An oil cylinder balances a robot's arm. It pulls between two pins, and each end needs the same eye. Datum: middle of the pin's bearing, x toward the cylinder.

- Bearing: 50 x 80 x 40, held by a circlip DIN 472 80 x 2.5 and fitted from one side.
- At the arm's pin, dust seals outside the bearing run on spacers 60 across: 60 x 80 x 8 on the fitting side, 60 x 72 x 8 on the other.
- The arm's cheeks stand at −34 and +34.5 along the pin, with a shim of about 0.5 beside the spacer at +34; the column has one only, at +34.
- Cylinder end: M24x2 stud, 28 long, shoulder at x = 82.
- At the column's end, a 12 mm guard rod enters from −y to 48 from the centre and stops the eye from unscrewing.
- Pull: 49 kN, when the oil's safety disc bursts at 210 bar.
- Swings slowly in wet dust. 800 a year.

The pull runs straight from pin to thread, so a thick plate with a round head and a short neck is enough. S355 is flame-cut to outline, then milled and bored. It is 64 thick, at least 2 mm clear of each cheek.

The head's radius is 56, which leaves 16 mm round the 80 bearing seat. With both sides sharing, 49,000 / (2 × 16 × 64) = 24 MPa. The guard rod's hole cuts the −y side just there, which raises it to 24,500 / (16 × 64 − 12.2 × 9) = 27 MPa. The cylinder pulls throughout the arm's work, so a low stress is welcome.

Bearing, circlip and larger seal enter from one face. At the far end the bore steps down to 69, and that shoulder carries the bearing; the smaller seal has its own 72 seat behind it.

The neck tapers to a flat 44 wide at x = 82, between corners rounded to 3. Its M24x2 thread is 35 deep and stops 7 mm before the bearing seat. A 12.2 hole, 9 deep, takes the guard rod.

CAD program (FreeCAD, mm):

```python
"""Balancer eye."""

import math
import FreeCAD as App
import Part
from FreeCAD import Vector

LEAD_IN = 0.8
PIVOT_D = 80
PIVOT_W = 40
EYE_W = 64
BACK_SEAL_D = 72
PIVOT_SEAL_W = 8
PIVOT_SEAL_GAP = 3
CIRCLIP_GROOVE = (83.5, 2.65)
X, Y, Z = Vector(1, 0, 0), Vector(0, 1, 0), Vector(0, 0, 1)


def drill(d, start, end, axis=Z):
    """A round cutter that runs along axis from start to end."""
    way = axis if end > start else axis * -1
    return Part.makeCylinder(d / 2, abs(end - start), axis * start, way)


def bore(d, start, end):
    """A fit along z, with a lead-in at its start."""
    way = Z if end > start else Z * -1
    lead = Part.makeCone(d / 2 + LEAD_IN, d / 2, LEAD_IN, Z * start, way)
    return drill(d, start, end).fuse(lead)


ROD_THREAD = (24, 2)
EYE_NECK, BALANCER_EYE_R = 82, 56
RAIL_D = 12
CORNER_X, CORNER_Y, CORNER_R = EYE_NECK - 3, 22, 3
RIM = EYE_W / 2 - (EYE_W - PIVOT_W) / 2

BALANCER_EYE_CUTS = {
    "hole": drill(69, EYE_W / 2, -EYE_W / 2 + PIVOT_SEAL_W),
    "bearing seat": bore(PIVOT_D, EYE_W / 2, RIM - PIVOT_W),
    "bearing groove": drill(CIRCLIP_GROOVE[0], RIM + CIRCLIP_GROOVE[1], RIM),
    "back seal seat": bore(BACK_SEAL_D, -EYE_W / 2, -PIVOT_W / 2 - PIVOT_SEAL_GAP),
    "relief": drill(ROD_THREAD[0] + 0.5, EYE_NECK, EYE_NECK - 4, X),
    "thread": drill(ROD_THREAD[0], EYE_NECK, EYE_NECK - 35, X),
    # starts 1 mm outside the round flank
    "rail": drill(RAIL_D + 0.2, -BALANCER_EYE_R - 1, 9 - BALANCER_EYE_R, Y),
}

# The outline runs anticlockwise round the eye and the two neck corners, on their common tangents
tangent = math.atan2(CORNER_Y, CORNER_X) + math.acos((BALANCER_EYE_R - CORNER_R) / math.hypot(CORNER_X, CORNER_Y))


def on_circle(x, y, r, angle):
    return Vector(x + r * math.cos(angle), y + r * math.sin(angle), -EYE_W / 2)


eye = [on_circle(0, 0, BALANCER_EYE_R, a) for a in (tangent, math.pi, -tangent)]
lower = [on_circle(CORNER_X, -CORNER_Y, CORNER_R, a) for a in (-tangent, -tangent / 2, 0)]
upper = [on_circle(CORNER_X, CORNER_Y, CORNER_R, a) for a in (0, tangent / 2, tangent)]
outline = Part.Wire([
    Part.Arc(*eye).toShape(),
    Part.LineSegment(eye[2], lower[0]).toShape(),
    Part.Arc(*lower).toShape(),
    Part.LineSegment(lower[2], upper[0]).toShape(),
    Part.Arc(*upper).toShape(),
    Part.LineSegment(upper[2], eye[0]).toShape(),
])

part = Part.Face(outline).extrude(Vector(0, 0, EYE_W))
for cutter in BALANCER_EYE_CUTS.values():
    part = part.cut(cutter)

result = part.removeSplitter()
Part.show(result)
```
